After power-up, a robot's shoulder and elbow joints must know at once which way their home position lies. An inductive switch beside each reducer's output reads this part, which turns with the joint. Angles and radii are from the reducer's axis.

- It sits between the reducer's output flange, 38 mm across, and the arm's link. The link's 18 mm pilot passes through it.
- Six M4 screws on a 27 mm circle, the first at 0 degrees, and a 3 mm dowel at 90 degrees on the same circle.
- Switch: 3 mm barrel at 28 mm radius, at 90 degrees in the home position, range 1 mm. Its nose stands 0.5 mm below the output face.
- It must be covered for 180 degrees on one side of home and free on the other.
- The reducer's fixed body, 50 mm across, ends 1 mm below the output face.
- Keep within 31 mm radius.
- Yearly need: four.

A half disc answers both questions with one switch: covered or free tells the side, and the straight edge marks home. The edge runs through the axis at 90 degrees, in line with the dowel, which fixes its angle.

The wing reaches 30 mm out. That is 2 mm past the switch's axis, so it covers the whole 3 mm barrel. Inside it, a full disc of 38 mm matches the output flange, so the link clamps on an even face.

Laser-cut sheet of 0.61 mm is flat enough to run 0.5 mm over the switch and 1 mm over the fixed body, and adds little to the joint's length. Stainless 430 is magnetic, which an inductive switch senses well, and needs no coating that would change the gap. The centre hole is 18.2 mm, to pass the pilot. The dowel's hole is 3.1 mm.

The model, in CadQuery:

```python
"""Home flag 17. z = 0 is the side against the link; the reducer's output face lies at z = -0.61."""

import cadquery as cq

CLEARANCE = {2: 2.4, 2.5: 2.9, 3: 3.4, 4: 4.5, 5: 5.5, 6: 6.6, 8: 9}  # ISO 273 medium
SMALL_DOWEL = (3, 8)

# size 17
circle, count, phase = 56, 6, 0
flange, out_circle, out_screw, recess = 38, 27, 4, 18
FLAG, FLAG_WING = 0.61, 2  # its thickness, and how far the wing reaches past the switch's axis

wing = circle / 2 + FLAG_WING
flag = (
    cq.Workplane("XY")
    .moveTo(0, wing)
    .threePointArc((-wing, 0), (0, -wing))
    .close()
    .extrude(-FLAG)
    .union(cq.Workplane("XY").circle(flange / 2).extrude(-FLAG))
    .moveTo(0, 0)
    .circle(recess / 2 + 0.1)
    .cutThruAll()
    .polarArray(out_circle / 2, phase, 360, count)
    .circle(CLEARANCE[out_screw] / 2)
    .cutThruAll()
    .moveTo(0, out_circle / 2)
    .circle((SMALL_DOWEL[0] + 0.1) / 2)
    .cutThruAll()
)

result = flag
```
